Two wheels of each toy scooter run free on plain 10 mm steel axles, so 120,000 of these hubs are needed a year. Each carries up to 180 N at up to 270 rpm in the tightest turn, in dry dust and without grease, and has at least 48.5 mm between its neighbours on the axle: 19 mm spacers, a 20 mm washer or a 24 mm cap flange. A foam tyre, 165 mm across and 46 mm wide, is moulded directly over the hub and must not creep round or slip off sideways.

Plain polypropylene bears this load without a bushing. The bore runs on the axle for 35 mm, so 180 N/(10 x 35 mm) is about 0.5 MPa. It is reamed straight at 10.25 mm, because a drafted bore would bear only at its narrow end.

The hub is injection moulded. Its rim is 112 mm across and 40 mm wide, and ten lugs stand 4 mm out of it into the foam, which keys the tyre both round and sideways.

A 3 mm web joins rim and centre. Five raised spokes stiffen it on the outside and are hollow behind, so the walls stay even. Five thin ribs stiffen the cored back between them. The centre is 48 mm long, which leaves at least 0.5 mm of end play. Its outer end is a hollow ring, wide enough for the spacers and the cap to bear on.

The model, in CadQuery:

```python
"""Free hub."""

import math
import cadquery as cq

WALL, THIN, DRAFT = 3, 2.5, 1
AXLE = 10
RUNNING = 0.25
RIM_R = 56
RIM_W = 40
HUB_W = 48
WEB_Z = 8
SPOKE_TOP = 18
SPOKES = 5


def lean(height, draft=DRAFT):
    return abs(height) * math.tan(math.radians(draft))


def post(r, z0, z1, draft=0.7):
    """A round post, radius r at z0, that narrows toward z1."""
    cone = cq.Solid.makeCone(
        r, r - lean(z1 - z0, draft), abs(z1 - z0), cq.Vector(0, 0, z0), cq.Vector(0, 0, z1 - z0)
    )
    return cq.Workplane(obj=cone)


def block(x0, x1, y0, y1, z0, z1, draft=DRAFT):
    """A block of that outline at z0 that narrows toward z1."""
    plane = cq.Plane(((x0 + x1) / 2, (y0 + y1) / 2, z0), (1, 0, 0), (0, 0, z1 - z0))
    return cq.Workplane(plane).rect(x1 - x0, y1 - y0).extrude(abs(z1 - z0), taper=draft)


def around(part, start=0):
    """One copy of the part for each spoke, the first turned by start degrees."""
    return (
        cq.Workplane("XY")
        .polarArray(0, start, 360, SPOKES)
        .eachpoint(lambda loc: part.val().moved(loc))
    )


def wheel_rim():
    """The hub's outside, with the lugs that key the tyre."""
    lugs = cq.Workplane("XY").polarArray(RIM_R, 0, 360, 2 * SPOKES).box(8, 16, THIN)
    return (
        post(RIM_R, 0, -RIM_W / 2, DRAFT)
        .union(post(RIM_R, 0, RIM_W / 2, DRAFT))
        .union(lugs)
    )


inner_end = HUB_W / 2
ribs_from = 7

r, face = RIM_R - 2.8, WEB_Z + WALL
hub = (
    wheel_rim()
    .cut(post(r, -RIM_W / 2, WEB_Z))
    .cut(post(r, RIM_W / 2, face, 2))
    .union(around(block(7, r + 1, -5, 5, face, SPOKE_TOP, 3)))
    .cut(around(block(10.5, r - 1, -2.5, 2.5, WEB_Z, SPOKE_TOP - THIN, 3)))
    .union(around(block(ribs_from, r + 1, -1.1, 1.1, WEB_Z, -4), 180 / SPOKES))
    .union(post(10.5, face, HUB_W / 2, DRAFT))
    .union(post(8.6, WEB_Z, -inner_end))
    .cut(post(7.6, HUB_W / 2, face, DRAFT))
)
# reamed straight, so that it bears along its whole length
hub = hub.faces(">Z").workplane(origin=(0, 0, 0)).hole(AXLE + RUNNING)

result = hub
```
